I need a toothed pulley for an HTD 3M belt, 15 mm wide, polyurethane with steel cords. One turn must move the belt exactly 72 mm, because the customers' controllers are set for it.

The pulley sits on a 12.01 mm shaft and should slide on by hand. A 4 x 4 x 16 mm key stands 1.5 mm out of the shaft. On either side there is a loose flange with a shoulder, 1.7 mm thick in all, and then a bearing; the bearings' inner faces are 20 mm apart, and the pulley fills what is left. The belt wraps half of it. In a jam it pulls 262 N; in normal work it stays below 135 N. Speed is up to 667 rpm in clean, dry rooms. Four go into each product, so 1,200 a year.

With a 3 mm pitch, 72 mm a turn means 24 teeth and a pitch diameter of 22.92 mm. The tips lie 0.38 mm inside the pitch line, at 22.16 mm.

The flanges are separate, so the tooth form runs straight through from end to end. The pulley can then be cut from hobbed toothed bar in 6061; only the faces, bore and keyway are left to machine. Teeth left as extruded won't do: their tip diameter can be out by about 0.2 mm, and the belt allows about 0.05. Twelve teeth share a jam, 262 / 12 = 22 N each, which aluminium takes easily.

The width is 20 - 2 x 1.7 = 16.6 mm, which gives the belt 0.8 mm a side before it meets a flange.

The bore is 12.03 mm, 0.02 over the shaft. A through keyway 4 mm wide reaches 7.8 mm from the centre, 0.3 above the key. About 1.7 mm of metal is left between its corners and the tooth grooves. Both ends of the bore are chamfered.

The model, in build123d:

```python
"""Pulley."""

import math
from build123d import *

SIDES = (-1, 1)
DOWN = (Align.CENTER, Align.CENTER, Align.MAX)
LEAD_IN = 0.5  # chamfers of the bore
BELT_PITCH = 3
BELT_LAND = 0.38
TEETH = 24
LEAD = TEETH * BELT_PITCH
PITCH_R = LEAD / (2 * math.pi)
PULLEY_R = PITCH_R - BELT_LAND
GROOVE_W, GROOVE_DEPTH, TOOTH_TIP_R = 2, 1.3, 0.3
PULLEY_W = 16.6
SHAFT_D = 12
PULLEY_BORE = SHAFT_D + 0.03
KEY_W = 4
KEY_IN_HUB = 1.8


def countersunk(d):
    Cone(0, d / 2, d / 2, align=DOWN, mode=Mode.SUBTRACT)


def polar(r, angles):
    return [(r * math.cos(math.radians(a)), r * math.sin(math.radians(a))) for a in angles]


def pulley_section():
    """Round grooves; each tooth's tip is rounded into them."""
    groove_r, step = GROOVE_W / 2, 360 / TEETH
    groove, tip, apart = PULLEY_R - GROOVE_DEPTH + groove_r, PULLEY_R - TOOTH_TIP_R, groove_r + TOOTH_TIP_R
    flank = math.degrees(math.acos((groove ** 2 + tip ** 2 - apart ** 2) / (2 * groove * tip)))
    at = lambda r, angle: Vector(*polar(r, [angle])[0])
    with BuildSketch() as section:
        with BuildLine():
            for angle in [k * step for k in range(TEETH)]:
                mouth = [at(groove, angle) + (at(tip, angle + side * flank) - at(groove, angle)) * (groove_r / apart) for side in SIDES]
                RadiusArc(at(PULLEY_R, angle - flank), mouth[0], -TOOTH_TIP_R)
                ThreePointArc(mouth[0], at(groove - groove_r, angle), mouth[1])
                RadiusArc(mouth[1], at(PULLEY_R, angle + flank), -TOOTH_TIP_R)
                RadiusArc(at(PULLEY_R, angle + flank), at(PULLEY_R, angle + step - flank), -PULLEY_R)
        make_face()
    return section.sketch


section = pulley_section()
with BuildPart() as part:
    extrude(section, amount=PULLEY_W / 2, both=True)
    Cylinder(PULLEY_BORE / 2, PULLEY_W, mode=Mode.SUBTRACT)
    with Locations(*[Plane((0, 0, end * PULLEY_W / 2), z_dir=(0, 0, end)) for end in SIDES]):
        countersunk(SHAFT_D + 2 * LEAD_IN)
    Box(SHAFT_D / 2 + KEY_IN_HUB, KEY_W, PULLEY_W, align=(Align.MIN, Align.CENTER, Align.CENTER), mode=Mode.SUBTRACT)

result = part.part
```
